- Closes the cable's way into a 1,000 V plug against water, IP67, and steadies the jacket.
- Datum: end face of the plug's threaded neck, 16 mm across.
- Crimp barrel: stands out 13 mm from the neck, 10 mm across before crimping.
- Cable: jacket 9.6 to 10.4 mm, continuing from the barrel. The seal is threaded on it before crimping and pushed up afterwards.
- Gland nut: surrounds all this. An O-ring in a groove of the neck seals the two together. The nut's 16 mm thread runs on 1 mm past the neck's end; its bore is 14.4 mm at 1.5 mm and 13.9 at 19.5 mm; it closes to 13 mm at 21.5 mm and to 12.8 at a shoulder at 26.9 mm.
- The nut turns while it is tightened.
- -40 to 60 °C.
- Quantity: 50,000 a year.

Water could come in along the jacket, between sleeve and nut, or between nut and neck. The sleeve's tail closes the first two ways, and the O-ring the third. The sleeve is 27.5 mm long in a space of 26.9, so the nut presses its 14.2 mm collar on the neck by 0.6 mm. That keeps the sleeve in place, but is no seal to rely on: it is 2% of the length, and at -40 °C the silicone has shrunk by some 0.4 mm.

The front bore is 9.8 mm and fits over the barrel. Further back it opens to 10.4 mm, so that it slides along the jacket by hand.

Sealing happens at the tail. Three rounded lips, 9.4 mm inside, lie where the nut closes the 13.4 mm outside to 13. On a 10 mm jacket, 2.0 mm of rubber is left 1.5 to 1.4 mm of room: 25 to 29%. Over the cable's range that becomes 15 to 39%. The upper end is high, the price of one seal for all jackets. The nut grips the tail through about its last four turns, and dry silicone would be dragged round and twisted. So the tail's outside is greased before the nut goes on, with a grease that doesn't swell silicone.

Silicone stays soft at -40 °C and stretches enough for the lips to strip off the mould's core. The parting is at the collar.

The part in CadQuery (millimetres):

```python
"""Cable seal."""

import math

import cadquery as cq

HEAD_L = 23
NECK_L = 9
NECK_END = -HEAD_L - NECK_L
CRIMP_D, CRIMP_END = 10, -45
SEAL_D, SEAL_L, SEAL_COLLAR, JACKET_D = 13.4, 27.5, 14.2, 10  # the jacket of a 25 mm2 cable, 9.6 to 10.4
SEAL_LIP_D, SEAL_LIP_PITCH = 9.4, 1.7
SEAL_LIP_R = 0.7

barrel, bore = CRIMP_END - NECK_END - 0.5, JACKET_D / 2 + 0.2
profile = (
    cq.Workplane("XY")
    .moveTo(CRIMP_D / 2 + 0.3, 0)
    .lineTo(CRIMP_D / 2 - 0.1, -0.8)
    .lineTo(CRIMP_D / 2 - 0.1, barrel)
    .lineTo(bore, barrel - 1)
)

# half the width of a lip where it leaves the bore
lip = math.sqrt(SEAL_LIP_R**2 - (SEAL_LIP_D / 2 + SEAL_LIP_R - bore) ** 2)
for k in reversed(range(3)):  # lips on the jacket
    y = 1.2 + k * SEAL_LIP_PITCH - SEAL_L
    profile = profile.lineTo(bore, y + lip).threePointArc((SEAL_LIP_D / 2, y), (bore, y - lip))

result = (
    profile.lineTo(bore, -SEAL_L)
    .lineTo(SEAL_D / 2 - 0.4, -SEAL_L)
    .lineTo(SEAL_D / 2, 0.8 - SEAL_L)
    .lineTo(SEAL_D / 2, -1.8)
    .lineTo(SEAL_COLLAR / 2, -1.4)
    .lineTo(SEAL_COLLAR / 2, -0.3)
    .lineTo(SEAL_COLLAR / 2 - 0.3, 0)
    .close()
    .revolve(360, (0, 0, 0), (0, 1, 0))
)
```
